- Covers a micro servo's gears and mounts it to a panel.
- Datum: centre of the face that lies on the gear deck, z up, mm.
- Panel at z = 0: opening 23.2 x 12.5, 2 mm screws 27.8 apart.
- Deck keys 0.8 x 5 x 0.8 high at x = ±10.6. Ø1 tapping screws come from below at (±10, ±4.75), tips at z = 5.1.
- Output axis, x = 5.4: wheels Ø10.05 up to z = 2.0 and Ø9.66 from 4.3 to 8.3; bushing Ø6 x 1.6 from z = 8.5, loaded 40 N sideways; Ø4.93 shaft leaves upward. Horn starts at z = 11.1.
- Pin axis, x = -0.6: wheels Ø9.8 up to z = 4.1, pinion Ø3.8 up to 8.4, Ø1 pin up to 9.9.
- Output wheel has two nibs, radius 4.0 to 4.8, top at z = 9.5, outer edges 45° either side of +x. Stop them at ±95° of travel against 36 N.
- 500,000 a year.

The wheels nearly fill the width, so the gear room is relieved round each one, leaving 0.9 mm of wall beside the widest. Above the 1.2 mm roof only the output wheel and a pinion remain, so the case narrows to a turret and a small lobe, which clear them by 0.09 and 0.16 mm.

It is moulded in ABS along z. The bushing presses in from below against a 0.4 mm lip, so it cannot leave upward. Around its seat runs a 280° track, 1.1 mm deep, whose two ends are the stops: a nib meets one at 95° each way. There 36 N on 0.8 mm² is 45 MPa, about what ABS stands, so hard stalls may mark it.

The tabs are 2.4 mm thick, with fixing holes slotted outward. The case screws cut their own thread in 0.8 mm pilots over 4.8 mm. A 1.02 mm seat in the lobe steadies the top of the pin.

The model, in CadQuery:

```python
"""Top case. Gear cover with tabs, turret and lobe; z = 0 is the face that lies on the deck."""

from math import cos, radians, sin, sqrt, tan
import cadquery as cq

CASE_L, CASE_W, CASE_R, DRAFT = 22.6, 12.1, 0.5, 0.5
WALL, FLOOR = 1.1, 1.2
LEAD_IN = 0.3
PIN_SLOPE = tan(radians(0.6))
DECK_Z = 15.6
SHOULDER_Z = 22.1
TURRET_Z = 26.1
TURRET_R, LOBE_R, BLEND_R = 5.85, 2.9, 0.7
TURRET_EDGE_R = 0.5
SHOULDER_EDGE_R = 0.4
TAB_SPAN, TAB_T = 32.2, 2.4
TAB_PITCH, TAB_HOLE, TAB_SLOT = 27.8, 2.1, 1.1  # 9 g servo mounting pattern
MARK_X, MARK_Y, MARK_D, MARK_DEEP = 13.1, 3.6, 1.8, 0.25
DIMPLE_X, RIB_X, RIB_W, RIB_H = -7.1, -4.2, 0.7, 0.5
END_PLAY = 0.1
SNUG = 0.02
SCREW_SEAT_Z = 0.7
SCREW_IN = 1.3
SCREW_X, SCREW_Y = CASE_L / 2 - SCREW_IN, CASE_W / 2 - SCREW_IN
SCREW_L = 20.0
SCREW_CLEAR = 1.1
SCREW_PILOT = 0.8
BOSS_R = 1.6
CORNERS = [(sx * SCREW_X, sy * SCREW_Y) for sx in (1, -1) for sy in (1, -1)]
MOTOR_END = CORNERS[2:]
KEY_X, KEY_T, KEY_W, KEY_H, KEY_PLAY = 10.6, 0.8, 5.0, 0.8, 0.04
MESH_4 = (0.4, 7, 23, 1.28, 0.58)
OUTPUT_X = 5.4
PIN_X = OUTPUT_X - MESH_4[0] * (MESH_4[1] + MESH_4[2]) / 2
FACE_1, FACE_2, FACE_3, FACE_4, WHEEL_GAP = 0.7, 0.9, 1.9, 4.0, 0.2
THRUST_H = 0.2
BORE_LEAD = 0.15
GEAR_1_Z = DECK_Z + THRUST_H
GEAR_2_Z = GEAR_1_Z + FACE_1 + WHEEL_GAP
GEAR_3_Z = GEAR_2_Z + FACE_2 + WHEEL_GAP
GEAR_4_Z = GEAR_3_Z + FACE_3 + WHEEL_GAP
CEILING_Z = GEAR_4_Z + FACE_4 + WHEEL_GAP
PIN_D = 1.0
PIN_L = 12.5
PIN_Z = 13.0
WIDE_ROOM_R, GEAR_ROOM_R, TURRET_ROOM_R, LOBE_ROOM_R = 5.15, 5.05, 4.95, 2.1
BUSH_D = 6.0
BUSH_H = 1.6
BUSH_PRESS = 0.04
BUSH_BOSS_R = 3.9
LIP_D = 5.2
TRAVEL, NIB_AT, NIB_ANGLE, NIB_R, NIB_GAP, TRACK_Z = 95, 27, 36, 4.8, 0.1, 25.2  # stops: 36 N on 0.8 mm2 at stall


def polar(r, angle):
    return (r * cos(angle), r * sin(angle))


def level(z):
    return cq.Workplane("XY", origin=(0, 0, z))


def cones(z, places, bottom_r, top_r, height):
    """Upright cones that stand on the level z."""
    cone = cq.Solid.makeCone(bottom_r, top_r, height)
    return level(z).pushPoints(places).eachpoint(lambda place: cone.moved(place), True)


def on_wall(*places):
    """Bosses that grow out of a side wall, each turned toward it."""
    return [cq.Location((x, y, 0), (0, 0, 1), 90 if y > 0 else -90) for x, y in places]


def sector_outline(z, inner_r, outer_r, middle, angle):
    """A piece of a ring about the z axis, for the stops."""
    start, mid, end = [radians(middle + side * angle / 2) for side in (-1, 0, 1)]
    return (
        level(z)
        .moveTo(*polar(outer_r, start))
        .threePointArc(polar(outer_r, mid), polar(outer_r, end))
        .lineTo(*polar(inner_r, end))
        .threePointArc(polar(inner_r, mid), polar(inner_r, start))
        .close()
    )


def turret_outline(z, big_r, small_r):
    """A circle about the output and one about the pin, blended into each other."""
    centres, big, small = OUTPUT_X - PIN_X, big_r + BLEND_R, small_r + BLEND_R
    along = (centres**2 + small**2 - big**2) / (2 * centres)
    output, pin = cq.Vector(OUTPUT_X, 0), cq.Vector(PIN_X, 0)
    blends = [cq.Vector(PIN_X + along, side * sqrt(small**2 - along**2)) for side in (1, -1)]
    on_big = [output + (blend - output) * (big_r / big) for blend in blends]
    on_small = [pin + (blend - pin) * (small_r / small) for blend in blends]
    middles = [
        blend + ((a - blend) + (b - blend)).normalized() * BLEND_R
        for blend, a, b in zip(blends, on_big, on_small)
    ]
    return (
        level(z)
        .moveTo(on_big[1].x, on_big[1].y)
        .threePointArc((OUTPUT_X + big_r, 0), (on_big[0].x, on_big[0].y))
        .threePointArc((middles[0].x, middles[0].y), (on_small[0].x, on_small[0].y))
        .threePointArc((PIN_X - small_r, 0), (on_small[1].x, on_small[1].y))
        .threePointArc((middles[1].x, middles[1].y), (on_big[1].x, on_big[1].y))
        .close()
    )


shoulder, top, ceiling = (z - DECK_Z for z in (SHOULDER_Z, TURRET_Z, CEILING_Z))
roof = shoulder - FLOOR
case = (
    level(0)
    .placeSketch(cq.Sketch().rect(CASE_L, CASE_W).vertices().fillet(CASE_R))
    .extrude(shoulder, taper=DRAFT)
    .faces(">Z")
    .edges()
    .fillet(SHOULDER_EDGE_R)
)
tabs = (
    level(0)
    .placeSketch(cq.Sketch().rect(TAB_SPAN, CASE_W).vertices().fillet(CASE_R))
    .extrude(TAB_T, taper=DRAFT)
)
turret = turret_outline(roof, TURRET_R, LOBE_R).extrude(top - roof, taper=DRAFT)
case = case.union(tabs).union(turret).faces(">Z").edges().fillet(TURRET_EDGE_R)

# Slotted fixing holes, the round marks on the tabs and the dimple over the motor
holes = level(0).rarray(TAB_PITCH, 1, 2, 1).circle(TAB_HOLE / 2).extrude(TAB_T)
slots = level(0).rarray(TAB_SPAN, 1, 2, 1).rect(TAB_SPAN - TAB_PITCH, TAB_SLOT).extrude(TAB_T)
marks = [(sx * MARK_X, sy * MARK_Y) for sx in (1, -1) for sy in (1, -1)]
case = (
    case.cut(holes)
    .cut(slots)
    .cut(cones(TAB_T - MARK_DEEP, marks, MARK_D / 2 - MARK_DEEP, MARK_D / 2, MARK_DEEP))
    .cut(cones(shoulder - MARK_DEEP, [(DIMPLE_X, 0)], MARK_D / 2 - 2 * MARK_DEEP, MARK_D / 2, MARK_DEEP))
)

# Room for the gears, relieved round the wheels, with a rib across its ceiling
room_l = OUTPUT_X + CASE_L / 2 - WALL
room = (
    cq.Sketch()
    .push([(OUTPUT_X - room_l / 2, 0)])
    .rect(room_l, CASE_W - 2 * WALL)
    .reset()
    .push(on_wall(*MOTOR_END))
    .circle(BOSS_R, mode="s")
    .reset()
    .vertices("not >X")
    .fillet(CASE_R)
    .reset()
)
case = case.cut(level(0).placeSketch(room).extrude(roof, taper=DRAFT))
for x, radius, deep in ((OUTPUT_X, WIDE_ROOM_R, GEAR_3_Z - DECK_Z), (OUTPUT_X, GEAR_ROOM_R, roof), (PIN_X, GEAR_ROOM_R, roof)):
    case = case.cut(cones(0, [(x, 0)], radius, radius - deep * tan(radians(DRAFT)), deep))
rib = level(roof - RIB_H).center(RIB_X, 0).box(RIB_W, CASE_W - WALL, RIB_H, centered=(True, True, False))
case = case.union(rib)
case = case.cut(turret_outline(roof, TURRET_ROOM_R, LOBE_ROOM_R).extrude(ceiling - roof, taper=DRAFT))

# Track of the output gear's nibs round the bushing's boss; its two ends are the stops
track = sector_outline(ceiling, BUSH_BOSS_R, NIB_R + NIB_GAP, 0, 2 * (TRAVEL + NIB_AT) + NIB_ANGLE)
case = case.cut(track.extrude(TRACK_Z - CEILING_Z).translate((OUTPUT_X, 0, 0)))

# Seats of the bushing, under its lip, and of the pin
case = (
    case.cut(level(ceiling).moveTo(OUTPUT_X, 0).circle((BUSH_D - BUSH_PRESS) / 2).extrude(BUSH_H))
    .cut(level(ceiling).moveTo(OUTPUT_X, 0).circle(LIP_D / 2).extrude(top - ceiling))
    .cut(level(ceiling).moveTo(PIN_X, 0).circle((PIN_D + SNUG) / 2).extrude(PIN_Z + PIN_L + END_PLAY - CEILING_Z))
    .cut(cones(ceiling, [(PIN_X, 0)], PIN_D / 2 + BORE_LEAD, PIN_D / 2, LEAD_IN))
)

# Pockets for the deck's keys, open to the gear room
pocket_l, pocket_w = 2 * KEY_T + KEY_PLAY, KEY_W + KEY_PLAY
for side in (1, -1):
    pocket = (
        level(0)
        .center(side * (KEY_X - KEY_T / 2), 0)
        .rect(pocket_l + 2 * BORE_LEAD, pocket_w + 2 * BORE_LEAD)
        .workplane(offset=BORE_LEAD)
        .rect(pocket_l, pocket_w)
        .workplane(offset=KEY_H + END_PLAY - BORE_LEAD)
        .rect(pocket_l, pocket_w)
        .loft(ruled=True)
    )
    case = case.cut(pocket)

# Pilot holes for the case screws
pilot = SCREW_SEAT_Z + SCREW_L + 2 * LEAD_IN - DECK_Z
case = case.cut(
    cones(0, CORNERS, (SCREW_PILOT + pilot * PIN_SLOPE) / 2, (SCREW_PILOT - pilot * PIN_SLOPE) / 2, pilot)
).cut(cones(0, CORNERS, SCREW_CLEAR / 2, SCREW_PILOT / 2, LEAD_IN))

result = case
```
